A controller box has an upright steel sheet in its middle and a large thin panel on each side. The middle of each panel needs tying to the sheet, so that neither can flap.

Requirements:
- Span from the sheet's face (z = 0) to the panel's inner face at z = 74.5 mm.
- At z = 0, an M3 stud stands 7 mm out of the sheet. The same stud serves the opposite side.
- At the panel, an M3 countersunk screw reaches 5.5 mm past the inner face.
- A heat sink begins 15.5 mm from the axis.
- Only light side loads from handling the panel.
- 600 a year.

The job is a spacer with a thread in each end, so the simplest form is a plain round bar. I turn it from 8 mm 6061, which leaves 2.5 mm of wall round an M3 thread and stays well clear of the heat sink.

Length is the one size that matters: 74.5 mm, the exact gap. A short post would pull the panel inward, and a long one would hold it off its seat.

Both ends are tapped 9 mm deep. That takes the 7 mm of stud and the 5.5 mm of panel screw without either bottoming, and since the ends are alike the post can't go in the wrong way round.

CAD program (FreeCAD, mm):

```python
"""Centre post. Ties the chassis to a side panel's middle screw"""

import FreeCAD as App
import Part
from FreeCAD import Vector

PITCH = {3: 0.5, 4: 0.7, 5: 0.8, 6: 1}
CORE = {3: 2.5, 4: 3.3, 5: 4.2, 6: 5}
SHEET_T = 2.5
BOX_W = 156
PANEL_Y = BOX_W / 2 - SHEET_T
CHASSIS_T = 2
POST_D = 8


def above(points, z):
    """Places for holes or screws that go down from a face at z."""
    return [(Vector(x, y, z), Vector(0, 0, -1)) for x, y in points]


def below(points, z):
    """Places for holes or screws that go up from a face at z."""
    return [(Vector(x, y, z), Vector(0, 0, 1)) for x, y in points]


def drill(shape, places, d, depth):
    """Round holes."""
    return shape.cut([Part.makeCylinder(d / 2, depth, p, way) for p, way in places])


def tap(shape, places, size, depth, blind=True):
    """Metric threads; a blind one is drilled three pitches deeper."""
    shape = drill(shape, places, size, depth)
    if blind:
        shape = drill(shape, places, CORE[size], depth + 3 * PITCH[size])
    return shape


POST_L = PANEL_Y - CHASSIS_T / 2

post = Part.makeCylinder(POST_D / 2, POST_L)
post = tap(post, [*above([(0, 0)], POST_L), *below([(0, 0)], 0)], 3, 9)

result = post.removeSplitter()
Part.show(result)
```
